Background: packs enter a guarded robot cell on a narrow belt. A see-through cover must close the gap between the guard's end post and the belt's side frame, on the side where cables come in.

Positions run from the post's inner face toward the belt, and up from the floor.

- Side frame at 622 mm; it must not be touched.
- The post offers about 40 mm of flat face to lap onto.
- Base beam's top at 710 mm; a panel above starts at 1,400 mm.
- Two bars, 32 mm high, at heights 815 and 1,330 mm, each with M6 threads at 70 and 512 mm.
- Cables up to 12 mm thick pass 34 to 106 mm from the side frame, centred at height 850 mm.
- A person may lean on it with 300 N; it must not shatter.
- Temperature swings of 40 K.

Polycarbonate stays clear and bends rather than shatters. A 6.35 mm sheet, routed to 632 × 685 mm, laps 20 mm over the post and stops 10 mm short of the side frame. With 300 N midway between the bars, 515 mm apart, the bending moment is 39 N m and the stress, spread over the sheet's width, about 9 MPa. The sheet bows visibly but is far from breaking.

The cables get a notch open toward the belt, 126 mm deep and 45 mm high, from height 837 to 882 mm. Being open, it lets the pane slide on after the cables are laid. Its 8 mm corner radii suit the router and avoid a sharp start for cracks. It begins just above the lower bar, which leaves 18 mm of sheet over the screw hole.

The four holes are 8.5 mm for M6 screws. Over the 442 mm between them the sheet grows about 1.2 mm in 40 K, which this play takes up. A bare button head, 10.5 mm wide, laps the hole's edge by only 1 mm, and on one side not at all once the screw sits against the hole's wall. Each screw therefore has a washer under its head, 18 mm wide and 1.6 mm thick, which laps the edge by at least 3 mm wherever the screw sits. An M6 × 16 screw then still reaches 8 mm into the bar.

CAD program (CadQuery, mm):

```python
"""Short pane."""

import cadquery as cq

FRAME_T = 3.42
PLATE = 6.35
SEAM_GAP = 4
LINE_Y = -200
GUARD_Y = 1050
GUARD_POST = (88.9, 50.8, 3.175)
BASE_BEAM_TOP = 710
GUARD_IN = GUARD_Y - GUARD_POST[1]
END_PANEL_Z = 1400
BARRIER_Z = (815, 1330)
BARRIER_GAP = 60
BARRIER_HOLES = (70, 50)
MOUTH_T = PLATE
MOUTH_GAP = 10
MOUTH_LAP = 20
TABLE_W, LANE_W, BELT_SIDE = 1400, 330, 9  # widths
TABLE_IN, LANE_IN = TABLE_W / 2 + BELT_SIDE, LANE_W / 2 + BELT_SIDE
TABLE_OUT, LANE_OUT = TABLE_IN + FRAME_T, LANE_IN + FRAME_T
LANE_DUCT_W = 130
LANE_DUCT_Z = 822


def slab(w, h, r, t, middle=(0, 0)):
    """A rectangle with round corners."""
    return cq.Workplane("XY").center(*middle).box(w, h, t).edges("|Z").fillet(r)


SHORT_MOUTH = GUARD_IN + LINE_Y - LANE_OUT
OUTFEED_MOUTH = GUARD_IN - TABLE_OUT


def barrier_holes(free):
    """Two screws in a long bar, one in a short one."""
    return (BARRIER_HOLES[0], round(free - BARRIER_GAP) - BARRIER_HOLES[1])[free == OUTFEED_MOUTH:]


def make_mouth_pane(free, *notches):
    """x from the post toward the belt, y upward."""
    width = round(free - MOUTH_GAP) + MOUTH_LAP
    height = END_PANEL_Z - SEAM_GAP - (BASE_BEAM_TOP + 1)
    pane = (
        cq.Workplane("XY", origin=(-MOUTH_LAP, BASE_BEAM_TOP + 1, 0))
        .box(width, height, MOUTH_T, centered=(False, False, True))
    )
    for start, low, high in notches:
        pane = pane.cut(slab(2 * (free - start), high - low, 8, MOUTH_T, (free, (low + high) / 2)))
    return (
        pane.faces(">Z").workplane(origin=(0, 0, 0))
        .pushPoints([(x, z) for x in barrier_holes(free) for z in BARRIER_Z])
        .hole(8.5)  # for M6 screws with washers 18 wide
    )


result = make_mouth_pane(SHORT_MOUTH, (SHORT_MOUTH - LANE_DUCT_W - 6, BARRIER_Z[0] + 22, LANE_DUCT_Z + 60))
```
